What it is for: closing the open outer side of a pool robot's track wheel, so that weed and fingers stay out of the hub. It turns with the wheel and must come off for service. 80,000 a year.

Distances outward from the chassis flank, on the wheel's axis, in mm:
- wheel rim: end face at 34, between radii 71.4 and 73.1; neck of radius 70.95 at 31; behind it a groove of radius 71.5 from 29 to 30.5;
- inside: ribs up to 24.5; retaining disc of radius 15 up to 31; screw head of radius 4 up to 34.5;
- the belt, stretched over the rim, overhangs it to 38, with an inner radius of 73.1 there;
- carton limit: 67.

Load: a robot full of water laid on its side puts 130 N on two of these. Chlorinated water and sun.

The cover is a shallow ABS cap with a wall of about 2.4 mm, injection moulded. Plain ABS grows brittle in the sun, so the grade is UV-stabilised and black with carbon.

It snaps in without screws. A bead of 71.4 mm radius passes the 70.95 neck, which asks for 0.45 mm on the radius, 0.6% of stretch shared by cap and rim. Both flanks of the bead slope, so it also comes out again. A wire hook pulls it off, through a 6 mm hole in the floor of one recess; 5.6 mm are free behind it, above the ribs. The hole lies 50 mm from the axis, so the bead leaves its groove on one side first. What lies right behind it turns with the cap, so it pinches no finger and winds up no weed. A notch at the edge wouldn't do: the flange lies on the rim, 0.3 mm inside a belt that stands 4 mm higher, and a screwdriver finds no ledge to lift. The flange sits on the rim at 34 and ends at 72.8, inside the overhanging belt.

The face stands at 40, 2 mm beyond the belt, so a robot on its side rests on the covers and not on its tracks: 65 N each. Five recesses, 7.5 mm deep, with tapering grooves between them, fold the face and make it stiff without a thicker wall. Their floors start about 28 mm from the axis, outside the retaining disc, and their backs stay above the ribs.

A split ring in the mould forms the bead; the rest parts at the seat.

The part in CadQuery (millimetres):

```python
"""Wheel cover."""

import math
import cadquery as cq

DRAFT = 1.0
WALL = 2.5  # of the wheel's rim; sets the snap's radius
WHEEL_R = 73.5
WHEEL_SPAN = (2.5, 34)
COVER_FACE = 40
PETALS = 5
PETAL_DEPTH = 7.5


def tan(degrees):
    return math.tan(math.radians(degrees))


def ring_of(points, radius):
    wire = cq.Wire.makePolygon([cq.Vector(*p) for p in points], close=True)
    return wire.fillet2D(radius, wire.Vertices())


def peg(d, start, end, at=(0, 0), draft=DRAFT):
    """A round boss or core pin, d across at its start, which narrows by the draft toward its end."""
    length = abs(end - start)
    return cq.Solid.makeCone(
        d / 2, d / 2 - length * tan(draft), length, cq.Vector(*at, start), cq.Vector(0, 0, end - start)
    )


def turned(*points):
    """An outline of radii and heights, revolved about z."""
    return cq.Workplane("XZ").polyline(points).close().revolve(360, (0, 0, 0), (0, 1, 0))


SNAP_R = WHEEL_R - WALL
SNAP_Z = WHEEL_SPAN[1] - 4


def petal(wall=0):
    """A recess of the wheel cover, on the x axis."""
    mouth = ((6, 0, 5), (44, 23, 20), (64.5, 12.5, 5))
    floor = ((21, 0, 9), (46, 17.5, 12), (59.5, 9, 4))
    wires = []
    for ((nose, _, r0), (x1, y1, r1), (x2, y2, r2)), z in ((mouth, COVER_FACE + 0.01), (floor, COVER_FACE - PETAL_DEPTH)):
        points = [(nose, 0), (x1, -y1), (x2, -y2), (x2, y2), (x1, y1)]
        outline = cq.Wire.makePolygon([cq.Vector(x, y, z - wall) for x, y in points], close=True)
        for x, radius in ((nose, r0), (x1, r1), (x2, r2)):
            outline = outline.fillet2D(radius, [v for v in outline.Vertices() if abs(v.X - x) < 1e-3])
        if wall:
            outline = outline.offset2D(0.5 * wall)[0]
        wires.append(outline)
    return cq.Workplane(obj=cq.Solid.makeLoft(wires, True))


def spoke_groove(wall=0):
    """A wedge between two petals that deepens toward the rim."""
    top = COVER_FACE + 0.01 - wall
    mouth = [(24, -1.6, top), (60 + wall, -6 - 0.4 * wall, top), (60 + wall, 6 + 0.4 * wall, top), (24, 1.6, top)]
    floor = [(25, -1.2, top - 0.15), (57.5 + wall, -4 - 0.4 * wall, top - 3), (57.5 + wall, 4 + 0.4 * wall, top - 3), (25, 1.2, top - 0.15)]
    return cq.Workplane(obj=cq.Solid.makeLoft([ring_of(mouth, 1), ring_of(floor, 0.8)], True))


def cut_around(body, tool, start=0):
    """Cut the tool from the body once per petal, evenly about z."""
    for i in range(PETALS):
        body = body.cut(tool.rotate((0, 0, 0), (0, 0, 1), start + i * 360 / PETALS))
    return body


face, seat, wall = COVER_FACE, WHEEL_SPAN[1], 2.4
skirt = SNAP_R - 0.2

room = turned((0, SNAP_Z - 4), (skirt - 1.5, SNAP_Z - 4), (skirt - 1.7, seat + 2), (65.5, face - wall), (0, face - wall))
room = cut_around(room, petal(wall))
room = cut_around(room, spoke_groove(wall), 180 / PETALS)

cover = turned(
    (0, SNAP_Z - 2.5), (skirt - 0.4, SNAP_Z - 2.5), (SNAP_R + 0.4, SNAP_Z - 0.7), (SNAP_R + 0.4, SNAP_Z + 0.55), (skirt, SNAP_Z + 1.15), (skirt + 0.05, seat),
    (WHEEL_R - 0.7, seat), (WHEEL_R - 0.8, seat + 2), (67, face), (0, face),
)
cover = cover.faces(">Z").edges("%CIRCLE").fillet(4)
cover = cover.cut(room)
cover = cut_around(cover, petal())
cover = cut_around(cover, spoke_groove(), 180 / PETALS)
cover = cover.cut(cq.Workplane(obj=peg(6, face - PETAL_DEPTH + 0.5, face - PETAL_DEPTH - wall - 1, (50, 0))))  # for a wire hook that pulls it off

result = cover
```
